We need the hollow shaft on which a welding robot's forearm rolls. Measure rearward from its joint with the forearm. There the forearm offers an 86 mm bore 4 mm deep, nine M5 threads on a 96 mm circle from 10°, and a 6 mm dowel at 30° on the same circle. Two bearings, each 110 × 136 × 13 mm, fill 0 to 26, with a 1 mm adjusting shim behind them. The drive ring has a 106 mm pilot bore and eight M5 screws on a 115 mm circle, and seats through another 1 mm shim at 39. An oil seal, 85 × 100 × 6 mm, runs at 80 to 86. A 60 mm pipe and a 10 mm cable bundle beside it pass through the middle. Peak torque is 80 N m, with about 250 N m of bending. The yearly quantity is 2,000.

Bearings, gear ring, seal and forearm must all share one axis, so one turned piece of 42CrMo4 carries the lot, and its fits are ground.

The bore is 81 mm. That leaves 10.5 mm beside the 60 mm pipe, just enough for the 10 mm bundle. Round it the outside steps to suit each neighbour: a 110.02 mm journal for the press-fitted bearings, a 118 mm shoulder for their shim, a 125 mm flange with eight threads for the ring, and a 106 mm pilot behind it. The ring's screws enter only 6 mm, so the eight holes have 7 mm of thread and are drilled 8.6 mm deep. With 9.6 mm of thread their tips would end only 0.04 mm short of the face that the bearings' shim sits on, and a drill would break through; now 2.6 mm is left under the face. The holes reach 59.6 mm from the axis, and so would break out of the front of an 8 mm flange, beside the shoulder. The flange is therefore 10 mm thick, with its front at 29: that leaves over 1 mm of steel in front of the holes, and 3 mm of air to the bearings.

The nine forearm screws run lengthwise through 45 mm of solid hub, their heads at the rear. Bending of 250 N m adds about 4 × 250 / (9 × 0.096) = 1.2 kN to the hardest-pulled screw.

Behind the pilot only a tube with a 2 mm wall goes on to the seal. It carries no drive torque. Its 85 mm track is hardened and ground, and its end tapers so that the seal's lip slides on unhurt.

The part in build123d (millimetres):

```python
"""J4 hub. Z points forward along its axis, and its joint with the forearm is at z = 238."""

from collections import namedtuple
from math import acos, atan2, copysign, cos, dist, radians, sin, tan, tau
from build123d import *
from build123d import draft as taper

PITCH = {3: 0.5, 4: 0.7, 5: 0.8, 6: 1, 8: 1.25, 10: 1.5, 12: 1.75, 16: 2}  # ISO 261
CLEAR = {3: 3.4, 4: 4.5, 5: 5.5, 6: 6.6, 8: 9, 10: 11, 16: 18}  # ISO 273
LEAD_IN = 0.5
PLAY = 0.04
PRESS = 0.02
DRILL_POINT = 140
SHIM = 1
Bolts = namedtuple("Bolts", "m length circle count first")
J4_BEARING = (110, 136, 13)
J4_REAR_SEAL = (85, 100, 6)
J4_RING_BOLTS = Bolts(5, 12, 115, 8, 0)
J4_INNER = Bolts(5, 55, 96, 9, 10)
J4_BEARING_X = 212
NOSE_X = 238


def polar(r, angle, at=(0, 0)):
    return at[0] + r * cos(radians(angle)), at[1] + r * sin(radians(angle))


def bolt_circle(d, count, first=0, at=(0, 0)):
    return [polar(d / 2, first + 360 * k / count, at) for k in range(count)]


def tangents(outline):
    """For each circle of an outline: where its arc starts, its middle, where it ends, its radius and its angle."""
    normals = [atan2(b[1] - a[1], b[0] - a[0]) - acos((a[2] - b[2]) / dist(a[:2], b[:2])) for a, b in zip(outline, outline[1:] + outline[:1])]
    arcs = []
    for (x, y, r), first, last in zip(outline, normals[-1:] + normals[:-1], normals):
        turn = (last - first) % tau if r > 0 else -((first - last) % tau)
        arcs.append((*[(x + r * cos(first + turn * t), y + r * sin(first + turn * t)) for t in (0, 0.5, 1)], r, turn))
    return arcs


def sketch(outline, plane=Plane.XY, z=0):
    with BuildSketch(plane.offset(z)) as drawn:
        if len(outline) == 1:
            with Locations(outline[0][:2]):
                Circle(outline[0][2])
        else:
            arcs = tangents(outline)
            with BuildLine():
                for (start, middle, end, r, _), following in zip(arcs, arcs[1:] + arcs[:1]):
                    if r:
                        ThreePointArc(start, middle, end)
                    Line(end, following[0])
            make_face()
    return drawn.sketch


def pad(outline, z0, z1, plane=Plane.XY, draft=0, edge=0):
    """The outline extruded from z0 to z1, where it is smaller by its draft and has a rounded edge."""
    way = plane.z_dir * copysign(1, z1 - z0)
    with BuildPart() as p:
        extrude(sketch(outline, plane, z0), abs(z1 - z0), dir=way)
        if draft:
            taper([f for f in p.faces() if abs(f.normal_at().dot(way)) < 0.5], Plane(plane.offset(z0).origin, z_dir=way), draft)
        if edge:
            fillet(p.faces().sort_by(Axis((0, 0, 0), way))[-1].edges(), edge)
    return p.part


def chamfered(profile):
    """The points (radius, z) of a turned profile that is given as (diameter, z, chamfer)."""
    points, out = [Vector(p[0] / 2, p[1]) for p in profile], []
    for k, (p, here) in enumerate(zip(profile, points)):
        near = (points[k - 1], points[(k + 1) % len(points)])
        out += [here + (q - here).normalized() * p[2] for q in near] if len(p) > 2 and p[2] else [here]
    return [(q.X, q.Y) for q in out]


def turned(profile, plane=Plane.XY):
    with BuildPart() as p:
        with BuildSketch(Plane(plane.origin, plane.x_dir, -plane.y_dir)):
            Polygon(*chamfered(profile), align=None)
        revolve(axis=Axis(plane.origin, plane.z_dir))
    return p.part


def ring(bore, outside, z0, z1, edge=0):
    return [(bore, z0, edge * bool(bore)), (outside, z0, edge), (outside, z1, edge), (bore, z1, edge * bool(bore))]


Feature = namedtuple("Feature", "kind name where size depth top more")


def drilled(name, d, depth, points, top=0):
    return Feature("drill", name, points, d, depth, top, None)


def reamed(name, d, depth, points, top=0, past=1):
    return Feature("ream", name, points, d, depth, top, (d - 0.2, depth + past))


def tapped(name, m, depth, points, top=0):
    return Feature("tap", name, points, m, depth, top, (round(m - PITCH[m] + 0.01, 1), depth + 2 * PITCH[m]))


def cutters(plane, f):
    """What one feature takes away."""
    if f.kind in ("face", "pocket"):
        return [pad(f.where, -f.top - f.depth, -f.top, plane)]
    d, z = f.size, -f.depth
    point = lambda across: across / 2 * tan(radians(90 - DRILL_POINT / 2))
    if f.kind == "seat" and f.more[1]:
        profile = [(0, z), (d, z), (d, -f.more[1]), (d + 2 * f.more[1], 0), (0, 0)]
    elif f.kind in ("tap", "ream"):
        core, deep = f.more
        profile = [(0, -deep - point(core)), (core, -deep), (core, z), (d, z), (d, 0), (0, 0)]
    elif f.kind == "groove":
        profile = ring(f.more, d, z, 0)
    elif f.kind == "cone":
        profile = [(0, z), (d, 0), (0, 0)]
    else:
        profile = [(0, z - point(d) * (f.kind == "drill")), (d, z), (d, 0), (0, 0)]
    tool = turned(profile)
    return [tool.moved(plane.location * Pos(x, y, -f.top)) for x, y in f.where]


def machine(*sides):
    """Cuts the features of each side from the part that is being built."""
    for plane, features in sides:
        for f in features:
            add(cutters(plane, f), mode=Mode.SUBTRACT, clean=False)


def top(z, x=0, y=0):
    return Plane((x, y, z), (1, 0, 0), (0, 0, 1))


def behind(plane, by=0):
    """The same plane seen from its other side; points on it are flipped."""
    return Plane(plane.offset(by).origin, -plane.x_dir, -plane.z_dir)


def spots(bolts, at=(0, 0)):
    return bolt_circle(bolts.circle, bolts.count, bolts.first, at)


def dowel_spot(bolts, count=1):
    """A dowel stands between the first two screws of a circle, and a second one opposite."""
    return bolt_circle(bolts.circle, count, bolts.first + 180 / bolts.count)


def lathe_piece(profile, *sides):
    with BuildPart() as p:
        add(turned(profile))
        machine(*sides)
    return p.part


J4_HUB = [(81, 146, 0.3), (J4_REAR_SEAL[0] - 2.4, 146), (J4_REAR_SEAL[0], 150.5), (J4_REAR_SEAL[0], 193), (106 - PLAY, 193, LEAD_IN), (106 - PLAY, 199), (125, 199, LEAD_IN), (125, 209, LEAD_IN), (118, 209),
          (118, J4_BEARING_X - SHIM), (J4_BEARING[0] + PRESS, J4_BEARING_X - SHIM), (J4_BEARING[0] + PRESS, NOSE_X, LEAD_IN), (86 - PLAY, NOSE_X), (86 - PLAY, NOSE_X + 3, LEAD_IN), (81, NOSE_X + 3, 1.5)]
J4_HUB_SIDE = top(NOSE_X), [drilled("screw holes", CLEAR[5], 46, spots(J4_INNER)), reamed("dowel hole", 6, 9, dowel_spot(J4_INNER))]
J4_HUB_BACK = behind(top(199)), [tapped("ring threads", 5, 7, spots(J4_RING_BOLTS))]

result = lathe_piece(J4_HUB, J4_HUB_SIDE, J4_HUB_BACK)
```
